- The fin block of an air-cooled condenser in a laboratory chiller passes heat from the refrigerant tubes to the air.
- Heat: up to 790 W, into about 250 m³/h of air from a 30 °C room.
- Datum: centre of the block. Sixteen copper tubes cross it from side to side, in two columns 30 mm apart and eight rows 30 mm apart.
- The tubes are 7.5 mm outside when they are pushed through, and are then expanded to 8.0 mm.
- Steel plates close the sides, 160 mm apart. Duct sheets above and below are 252 mm apart.
- Air flows from front to rear. The grille is 41 mm in front of the datum and the fan's sheet 44 mm behind it. The fan's opening is a 144 mm circle, and air from the whole block must reach it.
- Users brush dust off the front face.
- 2,000 blocks a year.

Air takes up heat poorly, so the block needs far more surface than the tubes have. It has 63 plates of 56 × 250 mm, less their tube holes: 63 × 2 × 132 cm² = 1.7 m². At 790 W that is about 475 W per square metre.

The plates are 0.15 mm aluminium, stamped on a fin press. Each hole has a drawn collar that reaches the next plate. The collars set the 2.5 mm pitch without spacers and give the tube a wide contact.

The holes are 7.92 mm. A 7.5 mm tube slides through with 0.42 mm to spare, and at 8.0 mm it grips every collar.

All plates are stamped alike, so the last one has collars too and also takes 2.5 mm. The stack is 63 × 2.5 = 157.5 mm wide, with 1.25 mm to each side plate. A 64th plate would make it 160.0 mm and leave no room at all. A depth of 56 mm leaves 16 mm behind it, where air from the corners can turn towards the fan. The gaps are straight and upright, so a brush can follow them.

CAD program (FreeCAD, mm):

```python
"""Fins. x runs to the front, y up and z across the stack.

The origin is the middle of the first plate's outer face, 78.8 mm to one side of the block's centre.
"""

import FreeCAD as App
import Part
from FreeCAD import Vector

BOTTOM = 24
SKIN = 1
PLATE = 1.5
BASE_Z = BOTTOM + SKIN
SHELF_Z = 332.5
BAY_Z = BASE_Z + PLATE
FIN_HOLE = 7.92
CONDENSER_Z = (BAY_Z + SHELF_Z) / 2
FIN_W, FIN_H, FIN_T, FIN_PITCH, FINS, TUBE_PITCH, TUBE_ROWS = 56, 250, 0.15, 2.5, 63, 30, 8
ROWS = [CONDENSER_Z + TUBE_PITCH * ((TUBE_ROWS - 1) / 2 - k) for k in range(TUBE_ROWS)]
FIN_STACK = FINS * FIN_PITCH  # the last fin has its collars too
TUBES = [Vector(k * TUBE_PITCH / 2, z - CONDENSER_Z, 0) for k in (-1, 1) for z in ROWS]

fins = [
    Part.makeBox(FIN_W, FIN_H, FIN_T, Vector(-FIN_W / 2, -FIN_H / 2, k * FIN_PITCH))
    for k in range(FINS)
]
# the collars of each fin reach the next
collars = [Part.makeCylinder(FIN_HOLE / 2 + FIN_T, FIN_STACK, p) for p in TUBES]
holes = [Part.makeCylinder(FIN_HOLE / 2, FIN_STACK, p) for p in TUBES]

stack = fins[0].multiFuse(fins[1:] + collars).removeSplitter()
result = stack.cut(holes)
Part.show(result)
```
